- The port through which a vacuum pump draws its gas. It screws into the pump's top and takes the user's vacuum line.
- Line side: KF 25 to ISO 2861: flange 40 mm, edge 3 mm, back 15°, recess 26.2 x 2.5 mm. The clamp needs room behind the flange.
- Pump side: G3/4 thread, 19 mm deep, over a 20 mm passage. At its mouth is a seal seat, 32 mm wide and 1.6 mm deep, for an O-ring of 26 x 2 mm, which should come out with this piece.
- A 2 mm cover plate lies on the pump's top, with a 41 mm hole round the port.
- It also holds a protective screen, 23.7 x 0.5 mm, removable for washing, with a circlip for a 24 mm bore.
- Water vapour and solvent traces; full vacuum inside.
- 2,400 a year.

Every surface that seals here is round, so I turn the piece from 6061-T6 in two chuckings and mill only the spanner flats. It is anodised against the vapour, with masking.

A 38 mm collar lands on the pump's top and closes the seal seat, so the 2 mm O-ring is squeezed to 1.6 mm, 20%. Below the collar, a 1.5 mm land carries the ring, which is stretched on the shank and comes out with it.

The collar is 8 mm high. It passes the cover's hole and leaves 6 mm above the sheet for a 36 mm spanner. Then a 28 mm neck gives the clamp 5.4 mm behind the flange. Overall it stands 18 mm high.

Inside, the 24 mm bore steps down to 20 mm at the collar's top. The screen lies on that step under the circlip and comes out from above. The thinnest wall, behind the circlip's groove, is 1.4 mm.

The model, in CadQuery:

```python
"""Inlet flange."""

import cadquery as cq

PORT_D = 26.44
PLUG_D = 38
INTAKE_D = 20
SCREEN_T = 0.5

INLET_H, INLET_SHOULDER, INLET_FLATS, SCREEN_Z, NECK_R, CLIP_GROOVE = 18, 8, 36, 8, 14, (25.2, 1.3)
INLET_THREAD, RELIEF_R = (-14, -4.65), 11.9
INLET_OUTSIDE = [(RELIEF_R, INLET_THREAD[0]), (PORT_D / 2, INLET_THREAD[0] + 1.3), (PORT_D / 2, INLET_THREAD[1]), (RELIEF_R, INLET_THREAD[1]), (RELIEF_R, -1.5), (PORT_D / 2, -1.5),
                 (PORT_D / 2, 0), (PLUG_D / 2, 0), (PLUG_D / 2, INLET_SHOULDER), (NECK_R, INLET_SHOULDER), (NECK_R, INLET_H - 4.6), (20, INLET_H - 3), (20, INLET_H)]
INLET_INSIDE = [(13.1, INLET_H), (13.1, INLET_H - 2.5), (12, INLET_H - 2.5), (12, SCREEN_Z), (INTAKE_D / 2, SCREEN_Z), (INTAKE_D / 2, INLET_THREAD[0])]

clip_groove = cq.Workplane("XY", origin=(0, 0, SCREEN_Z + SCREEN_T)).circle(CLIP_GROOVE[0] / 2).extrude(CLIP_GROOVE[1])
flats = cq.Workplane("XY").rarray(INLET_FLATS + 10, 1, 2, 1).rect(10, 30).extrude(INLET_SHOULDER)

result = (
    cq.Workplane("XZ")
    .polyline(INLET_OUTSIDE + INLET_INSIDE)
    .close()
    .revolve(360, (0, 0), (0, 1))
    .cut(clip_groove)
    .cut(flats)
)
```
